- The folding arm of a drone swings on this part, by hand, through about 115° for each transport.
- The arm's eye is cast aluminium, reamed to 9.00 mm and 39.80 mm wide.
- It swings between two cheeks of a cast aluminium socket, 40.00 mm apart.
- An M6 bolt passes through 6.1 mm holes in both cheeks and is tightened to about 3 kN. The arm must still swing freely.
- In flight a separate lock carries the arm's bending.
- Dust, spray and washing; nobody will grease it.
- 12,000 a year.

The bolt has to be tight and the arm free, so the sleeve must be longer than the eye. At 39.98 mm it stops the cheeks after they have closed by 0.02 mm, and leaves the 39.80 mm eye 0.09 mm on each side. The bolt's 3 kN then puts 92 MPa on the sleeve's 32.6 mm² section and shortens it, in aluminium (69 GPa), by up to 0.05 mm; the eye keeps at least 0.06 mm on each side, and swings freely.

The outside is 8.94 mm, for 0.06 mm of play in the eye; the bore is 6.2 mm for the bolt. Brass runs dry against aluminium and does not rust, but when spray wets the two, the bare aluminium of the eye corrodes, and its oxide can fill the 0.03 mm gap all round and seize the arm. So the sleeve is aluminium 6061-T6, hard-anodised 25 µm thick: the outside and the length are turned 0.025 mm smaller, and the bore as much larger, for the coat's growth. That too runs dry at a hand's pace, and its yield point of some 275 MPa is well above the pressure on its ends. The model below gives the finished sizes.

The ends have 0.3 mm chamfers for entry, which leaves about 24 mm² of face: 3 kN gives 123 MPa there. Turning from bar holds the length, the only close size along the axis, and parts the sleeve off ready for its coat.

The model, in CadQuery:

```python
"""Pivot sleeve."""

import cadquery as cq

TUBE_D = 40
PIVOT_SLEEVE_D = 9


def sleeve(d, bore, length, edge=0.3):
    return (
        cq.Workplane("XY")
        .circle(d / 2)
        .extrude(length)
        .faces("<Z or >Z")
        .edges()
        .chamfer(edge)
        .cut(cq.Workplane("XY").circle(bore / 2).extrude(length))
    )


PIVOT_SLEEVE = (PIVOT_SLEEVE_D - 0.06, 6.2, TUBE_D - 0.02)  # holds the socket's cheeks off the arm's eye when the bolt is tight


def make_pivot_sleeve():
    """Aluminium 6061-T6, hard-anodised 0.025 thick; the sizes include the coat."""
    return sleeve(*PIVOT_SLEEVE)


result = make_pivot_sleeve()
```
